Design the ring that joins a small walking robot's leg base to its turning body. Heights are from the floor, radii from the waist axis.

- Six hip posts at radius 28, at 30, 90, 150 degrees and so on. Each has a shoulder at 52.6 and above it a pointed 3 mm pin, 5.4 long, that turns 16 degrees each way.
- A 12.8 mm wide link passes outward at each post, at about height 50, and swings with it.
- A gear ring stands at height 60.4, out to radius 30. Three sprung noses of 2 mm radius reach radius 31.0 and must click at every 60 degrees.
- A turntable of radius 31.2 turns at 64 to 65.3.
- A retainer of radius 24.2 runs below, its top at 58.8, and lifts the ring with the robot.
- The base frame has six cups, 4.4 mm bore, at radius 24.5, at 0, 60 degrees and so on. Their floors are at 32.7; ST2.2 screws come from below through every second one.
- Load: 110 N down from the gear, 36 N up from each of three alternate posts.
- Indoor toy; 100,000 a year.

The gear presses down where the posts push up, so the load should cross the ring by the shortest way. I put a spoke over each post, 1.4 mm thick with its top at 60.4. The gear stands on it, and the post's socket hangs from its underside. The spokes reach in to radius 22.2, so the retainer catches 2 mm of each.

Between the links hang six conical skirts, about 1.5 mm thick. The 15 mm gaps between them pass a link at full swing. Each skirt carries a cored pillar that stands in a cup of the base frame and has a pilot hole; three of the six take a screw.

The sockets start at 3.3 mm and have funnels, so that six pointed pins find them together. Six notches, 0.6 mm deep, take the clutch's noses. Above them the bore widens to radius 31.6 and clears the turntable by 0.4 mm.

Injection-moulded ABS suits the visible ring. The core forms the inside from above, and the cavity reaches up between the skirts to form spokes and sockets, so no side cores are needed.

CAD program (FreeCAD, mm):

```python
"""Waist ring. z = 0 at the floor. Six skirts hang between the legs, six spokes carry the upper ends of the posts."""

import math
import FreeCAD as App
import Part
from FreeCAD import Vector

WALL = 1.5  # shells
THIN = 1.3  # inner pieces
DRAFT = 1.0
PLAY = 0.1  # a side, in running fits
PILOT_D = 1.75
BOSS_D = 4.4
STANDING, LIFTED = (-90, 30, 150), (90, 210, 330)  # directions of the two tripods' legs
POST_R = 28
POST_TOP = 52.6
POST_PIN_D = 3
RING_R, RING_TOP, RING_STEP, RING_FOOT = 33, 67, 61.5, 57.7
RING_BORE, DETENT_R, DETENT_D, DETENT_DEEP = 31.6, 30.4, 4, 0.6
SKIRT_TOP_R, SKIRT_R, SKIRT_Z, SKIRT_GAP = 31, 26, 43.6, 15
DECK_Z, DECK_TOP, DECK_R = 59, 60.4, 22.2
PILLAR_R, PILLAR_FOOT, PILLAR_TOP = 24.5, 32.7, 48
PILLARS = range(0, 360, 60)
TABLE_Z = 64
Z = Vector(0, 0, 1)


def slope(angle):
    return math.tan(math.radians(angle))


def polygon(points):
    points = [Vector(*p) for p in points]
    return Part.Face(Part.makePolygon(points + points[:1]))


def peg(at, d, length, draft=DRAFT):
    """A boss, pin or cored hole that starts at a point with diameter d and goes up or down."""
    height = abs(length)
    return Part.makeCone(d / 2, d / 2 - height * slope(draft), height, at, Z * math.copysign(1, length))


def pilot(at, length):
    """The tapered hole in which a tapping screw cuts its thread."""
    return [peg(at, PILOT_D + abs(length) * slope(DRAFT), length),
            peg(at, PILOT_D + 0.5, math.copysign(0.3, length), 45)]


def spin(points):
    """Revolves an outline of (radius, z) about z."""
    return polygon([(r, 0, z) for r, z in points]).revolve(Vector(0, 0, 0), Z, 360)


def skirt_window():
    """The gap between two skirts, up to the spoke above it."""
    gap = SKIRT_GAP / 2
    half = [(gap + 2.5, SKIRT_Z - 1), (gap + 0.2, SKIRT_Z + 2), (gap, RING_FOOT)]
    outline = half + [(-y, z) for y, z in half[::-1]]
    window = polygon([(DECK_R - 1, y, z) for y, z in outline]).extrude(Vector(14, 0, 0))
    upper = Part.makeBox(DETENT_R - 0.4 - (DECK_R - 1), SKIRT_GAP, DECK_Z - RING_FOOT,
                         Vector(DECK_R - 1, -gap, RING_FOOT))
    return window.fuse(upper)


ring = spin([(RING_R, RING_TOP), (RING_R - 0.1, RING_STEP), (RING_R - 1, RING_STEP), (RING_R - 1.05, RING_FOOT), (SKIRT_TOP_R, RING_FOOT),
             (SKIRT_R, SKIRT_Z), (SKIRT_R - WALL, SKIRT_Z), (DETENT_R - 0.05, DECK_TOP), (DETENT_R, TABLE_Z - 0.3), (RING_BORE, TABLE_Z - 0.3),
             (RING_BORE + 0.05, RING_TOP)])

# one spoke, along x
gap = SKIRT_GAP / 2
window = skirt_window()
deck = polygon([(DECK_R, gap, DECK_Z), (DETENT_R - 0.5, gap, DECK_Z), (DETENT_R + 1, 0, DECK_Z),
                (DETENT_R - 0.5, -gap, DECK_Z), (DECK_R, -gap, DECK_Z)]).extrude(Z * (DECK_TOP - DECK_Z))
socket = peg(Vector(POST_R, 0, DECK_Z), 5.4, POST_TOP + PLAY - DECK_Z)
foot = Vector(POST_R, 0, POST_TOP + PLAY)
spoke_holes = [
    peg(foot, POST_PIN_D + 3 * PLAY, DECK_Z - POST_TOP - PLAY),
    peg(foot, POST_PIN_D + 1.2, 0.8, 35),  # funnel for the post's point
    Part.makeCylinder((DETENT_D + 0.04) / 2, TABLE_Z - DECK_TOP,
                      Vector(DETENT_R + DETENT_DEEP - DETENT_D / 2, 0, DECK_TOP)),  # notch of the clutch
]

windows, solids, holes = [], [], []
for angle in STANDING + LIFTED:
    windows.append(window.rotated(Vector(0, 0, 0), Z, angle))
    solids += [s.rotated(Vector(0, 0, 0), Z, angle) for s in (deck, socket)]
    holes += [s.rotated(Vector(0, 0, 0), Z, angle) for s in spoke_holes]

for angle in PILLARS:
    x = PILLAR_R * math.cos(math.radians(angle))
    y = PILLAR_R * math.sin(math.radians(angle))
    middle = Vector(x, y, SKIRT_Z + 0.7)
    solids.append(peg(middle, BOSS_D + 0.2, PILLAR_FOOT - SKIRT_Z - 0.7))
    solids.append(peg(middle, BOSS_D + 0.2, PILLAR_TOP - SKIRT_Z - 0.7))
    holes += pilot(Vector(x, y, PILLAR_FOOT), 7)
    holes.append(peg(Vector(x, y, PILLAR_TOP), 2.2, PILLAR_FOOT + 7 + THIN - PILLAR_TOP))  # cored

for s in windows:
    ring = ring.cut(s)
ring = ring.removeSplitter().multiFuse(solids).removeSplitter()
for s in holes:
    ring = ring.cut(s)

result = ring.removeSplitter()
Part.show(result)
```
